- This part joins a pneumatic wheel to its axle on a tracked robot. It must also let the wheel run free when the robot is towed.
- Datum: the axle's shoulder, z outward. The axle carries a 29.9 mm journal from there.
- A bronze bush, 30 × 34 × 27 mm, sits in the hub and runs on the journal when towing.
- A drive cap on the axle faces the hub at z = 27.2. Two 8 mm pins on a 47 mm circle reach 11.8 mm into the hub. For towing, the cap is turned over, with its pins outward.
- Pressed steel rim: seat at z = 22, bore 62.4 mm, disc 3.5 mm thick, four 13 mm holes on a 101.6 mm circle for M12 bolts.
- The fixed axle housing ends at z = -3.
- Torque 140 N m peak; 5 kN across the axle at z = -8.
- Wet, muddy floor. Sixty a year.

Two pins carry the whole torque: 140 N m on a 47 mm circle is 3.0 kN each. On 8 × 11.8 mm that presses with 32 MPa, which mild steel takes without hardening. The hub is turned from bar, then drilled, tapped and zinc plated against the wet.

The pin holes are 8.1 mm wide and 14 mm deep, so the pins don't touch bottom. They lie between the bush's seat and the outer diameter, with 2.5 mm of metal inside and 3.4 mm outside at the nose.

The hub is 27 mm long, which leaves 0.2 mm of end play under the cap for free running. Its bore of 33.96 mm grips the bush.

The rim centres on a spigot of 62 mm, 5 mm high, and bears on a flange of 128 × 12 mm. The flange gives each M12 bolt one diameter of thread.

CAD program (CadQuery, mm):

```python
"""Wheel hub. z runs outward, and the axle's shoulder, the datum, lies at z = 308."""

import cadquery as cq

hub_back = 308
hub_face = 330
hub_nose = 335
wheel_bolts_d = 101.6  # four on 4 inch, as on 8 inch rims
dogs_d, dog_d = 47, 8
hub_profile = [(33.96, hub_back, 0.5), (60, hub_back, 1), (60, hub_face - 12), (128, hub_face - 12, 1), (128, hub_face, 1), (62, hub_face), (62, hub_nose, 0.5), (33.96, hub_nose, 0.5)]


def chamfered(profile):
    """The corners (radius, z) of a turned profile that is given as (diameter, z, chamfer)."""
    corners, points = [cq.Vector(p[0] / 2, p[1]) for p in profile], []
    for k, (p, corner) in enumerate(zip(profile, corners)):
        points += [corner + (corners[i % len(corners)] - corner).normalized() * p[2] for i in (k - 1, k + 1)] if len(p) > 2 else [corner]
    return [(v.x, v.y) for v in points]


hub = (
    cq.Workplane("XZ")
    .polyline(chamfered(hub_profile))
    .close()
    .revolve(360, (0, 0), (0, 1))
    .copyWorkplane(cq.Workplane("XY", origin=(0, 0, hub_face)))
    .polarArray(wheel_bolts_d / 2, 10, 360, 4)
    .hole(12, 12)
    .copyWorkplane(cq.Workplane("XY", origin=(0, 0, hub_nose)))
    .polarArray(dogs_d / 2, 90, 360, 2)
    .hole(dog_d + 0.1, 14)
)

result = hub
```
